Two of these hold the side channels of a roller conveyor parallel, 544 mm apart inside, while cartons of 20 kg run against an end stop with up to 300 N. Each channel wall is 3 mm thick and has a pair of 9 mm holes for M8 screws, 30 mm apart on a level line that lies 20 mm above the channel's underside; the rollers' lower side is 20 mm above that line, and the channel's lower flange 17 mm below it. The hall is dry but dusty, and the yearly need is 400.

The distance between the channels is the one size that matters, so the part is a length of flat bar sawn square to 544 mm, with its ends as the stops. There is nothing to weld, and the conveyor can be taken apart.

I use 50 × 16 mm 6061. Laid flat, it stays 12 mm below the rollers and 9 mm above the lower flanges. The 16 mm leaves 4 mm of metal on each side of an M8 thread, and the 50 mm width leaves 6 mm outside the pair.

Two M8 threads in each end, 16 mm deep, take M8 × 16 screws, which enter 13 mm after the channel's wall. With two screws 30 mm apart, the end can't pivot as it would on one, so the tie also helps to keep the frame square when a carton hits the stop.

The model, in CadQuery:

```python
"""Cross tie, drawn standing on end: z = 0 is the face against one channel, and z runs across the conveyor to the other.
x runs along the channels and y is upright in use; x = y = 0 is midway between the two screws, 20 above the channels' underside."""

import cadquery as cq

CONVEYOR_Y = (-400, 150)
SIDE_T = 3
TIE = (50, 16)
PITCH = {3: 0.5, 4: 0.7, 5: 0.8, 6: 1, 8: 1.25, 10: 1.5, 12: 1.75, 16: 2}


def both(v):
    return (-v, v)


def tapped(m, length):
    """A blind tapped hole as a solid to cut, going up from z = 0."""
    pitch = PITCH[m]
    first, r = m / 2, round(m - pitch, 1) / 2
    depth = length + 2 * pitch
    return (
        cq.Workplane("XZ")
        .polyline([
            (0, -0.5),
            (first, -0.5),
            (first, length),
            (r, length),
            (r, depth),
            (0, depth + 0.6 * r),
        ])
        .close()
        .revolve(360, (0, 0, 0), (0, 1, 0))
    )


CONVEYOR_W = CONVEYOR_Y[1] - CONVEYOR_Y[0]
CLEAR_W = CONVEYOR_W - 2 * SIDE_T


def make_cross_tie():
    tie = cq.Workplane("XY").box(*TIE, CLEAR_W, centered=(True, True, False))
    for x in both(15):
        hole = tapped(8, 16).translate((x, 0, 0))
        tie = tie.cut(hole).cut(hole.mirror("XY", (0, 0, CLEAR_W / 2)))
    return tie


result = make_cross_tie()
```
